- The battery door of a small drone folds down about this part, several times a flying day.
- Positions run along the hinge axis from the outer face of the first lug, x = 0.
- Fixed plastic lugs: 0 to 3 mm and 29.4 to 32.4 mm, both bored 2.95 mm.
- Door knuckles between them: 3.2 to 6.2 mm and 26.2 to 29.2 mm, bored 3.2 mm. They must turn freely.
- It goes in from x = 0 with a bench press, once the door is in place, and must not wander out.
- Load: a careless 20 N pull on the open door, at a lever of some 36 mm about the hinge axis. The door's stop bears 5.5 mm from that axis.
- Outdoors, damp grass at times.
- Quantity: 20,000 a year.

Four bores in line call for a plain pin, tight in the lugs and loose in the door. At 3.0 mm it is 0.05 mm oversize in the lugs and has 0.2 mm of play in the knuckles. Levered against the open door's stop, a 20 N pull can put some 130 N on the pin. Shared by two lugs, that shears it at 65 / 7.1 = 9 MPa, so the bores set the diameter and strength doesn't.

I head it from 304 stainless wire, which stands damp grass without plating. The head, 5 mm across and 1 mm thick, stops the pin at the first lug. It takes only 2.7 mm of wire length, less than one diameter, so it upsets easily. A straight knurl behind it, 3.1 mm over the crests, is 0.15 mm oversize in that lug and bites. A plain shank would have only its 0.05 mm there, which eases as the plastic creeps, and the turning door could then work it out. The knurl starts 0.5 mm from the head, to leave room for the rolling dies, and ends 2.8 mm from it, within the 3 mm lug.

The shank is 32 mm long and ends 0.4 mm inside the far lug's outer face, so nothing sticks out. A lead-in, 0.3 mm deep and 0.6 mm long, guides it through the bores.

The model, in build123d:

```python
"""Hinge pin. Its head bears on z = 0, which is the brief's x = 0, and z runs as the brief's x does."""

from build123d import *

PIN_D = 3
PIN_L = 32
PIN_HEAD = 5
PIN_HEAD_H = 1
LEAD_IN = 0.3
WASHER_T = 0.8
KNURL_D, KNURL_FROM, KNURL_TO = 3.1, 0.5, 2.8  # over the crests; it ends within the first lug
KNURL_GROOVES, KNURL_DEPTH = 18, 0.16  # rolled: the grooves yield what the crests gain


def pin_profile(length, seat=0):
    """seat: the diameter of a step under the head, for a washer; this pin has neither."""
    r, head = PIN_D / 2, PIN_HEAD / 2
    neck = [(seat / 2, 0), (seat / 2, WASHER_T), (r, WASHER_T + LEAD_IN)] if seat else [(r, 0)]
    return [(0, -PIN_HEAD_H), (head - LEAD_IN, -PIN_HEAD_H), (head, LEAD_IN - PIN_HEAD_H), (head, 0), *neck, (r, length - 2 * LEAD_IN), (r - LEAD_IN, length), (0, length)]


profile = pin_profile(PIN_L)

with BuildPart() as part:
    with BuildSketch(Plane.XZ):
        Polygon(*profile, align=None)
    revolve(axis=Axis.Z)
    with BuildSketch(Plane.XY.offset(KNURL_FROM)):
        Circle(KNURL_D / 2)
    extrude(amount=KNURL_TO - KNURL_FROM)
    with BuildSketch(Plane.XY.offset(KNURL_FROM)):
        with PolarLocations(KNURL_D / 2, KNURL_GROOVES):
            RegularPolygon(KNURL_DEPTH, 4)  # a corner points inward and cuts the groove
    extrude(amount=KNURL_TO - KNURL_FROM, mode=Mode.SUBTRACT)

result = part.part
```
